An indoor robot stands on two rocking wheel arms, each held level by a damper. This part joins a damper's upper eye to the underside of a flat deck.

- The eye is 27.4 mm wide and 14 mm across. It takes an M6 bolt lying crosswise, 46 mm below the deck.
- The damper leans 9° from upright, in the plane square to the bolt, and swings a degree or two as the arm moves.
- Its spring seat, 32 mm across, begins 29 mm below the eye's centre.
- The deck is 5 mm aluminium and may be drilled above the eye.
- When the loaded robot leans fully back on its rear castors with the motors at their peak, the damper pushes with 900 N. Leaning forward, it pulls with up to 400 N.
- 6,000 are needed a year.

The eye needs support on both sides, so the hanger is a fork. At 6,000 a year it is blanked from 2 mm S355MC, bent over a mandrel and zinc plated.

The ears stand 28 mm apart, which lets the eye in with 0.6 mm to spare. Their 6.2 mm holes are drilled together after bending, so that the bolt runs true. The ears end 10 mm below the bolt, well above the spring seat, with corners rounded to 12 mm.

A push seats the web on the deck, and the bolt bears on the ears with 900 / (2 × 2 × 6) = 38 MPa. A pull hangs on two M4 screws, 16 mm apart on the centre line, with their heads between the ears. Each ear then bends the 30 mm wide web over 11 mm from the screw heads: 200 × 11 / 20 mm³ = 110 MPa on average. But the damper leans, and the line of its pull meets the deck 46 × tan 9° = 7.3 mm off centre, almost at one screw. That screw takes some 380 N, and its half of the web sees 190 × 11 / 10 mm³ = 210 MPa. Plain DC01 may yield from 140 MPa, so a web of it could bend for good under the full pull. The sheet is therefore S355MC, which yields at 355 MPa and still takes bends of 2 mm inside radius. The pull is still to be tested.

The part in CadQuery (millimetres):

```python
"""Damper hanger. Its origin lies on the main deck's underside."""

import cadquery as cq

SIDES = (1, -1)  # right, left
CLEAR = {3: 3.4, 4: 4.5, 5: 5.5, 6: 6.6}
DAMPER_TOP = 210
HANGER = (32, 30)
DECK_Z = 256
SHEET_T = 2  # S355MC: DC01 could yield in the web under the damper's pull

width, depth = HANGER
height = DECK_Z - DAMPER_TOP + 6 + 2 * SHEET_T

inside = (
    cq.Workplane("XY", origin=(0, 0, -height))
    .box(width - 2 * SHEET_T, depth, height - SHEET_T, centered=(True, True, False))
    .edges("|Y and >Z")
    .fillet(SHEET_T)
)

result = (
    cq.Workplane("XY", origin=(0, 0, -height))
    .box(width, depth, height, centered=(True, True, False))
    .edges("|Y and >Z")
    .fillet(2 * SHEET_T)
    .cut(inside)
    .edges("|X and <Z")
    .fillet(12)
    .faces(">Z")
    .workplane(origin=(0, 0, 0))
    .pushPoints([(0, 8 * s) for s in SIDES])
    .hole(CLEAR[4])
    .faces(">X")
    .workplane(origin=(0, 0, DAMPER_TOP - DECK_Z))
    .hole(6.2)
)
```
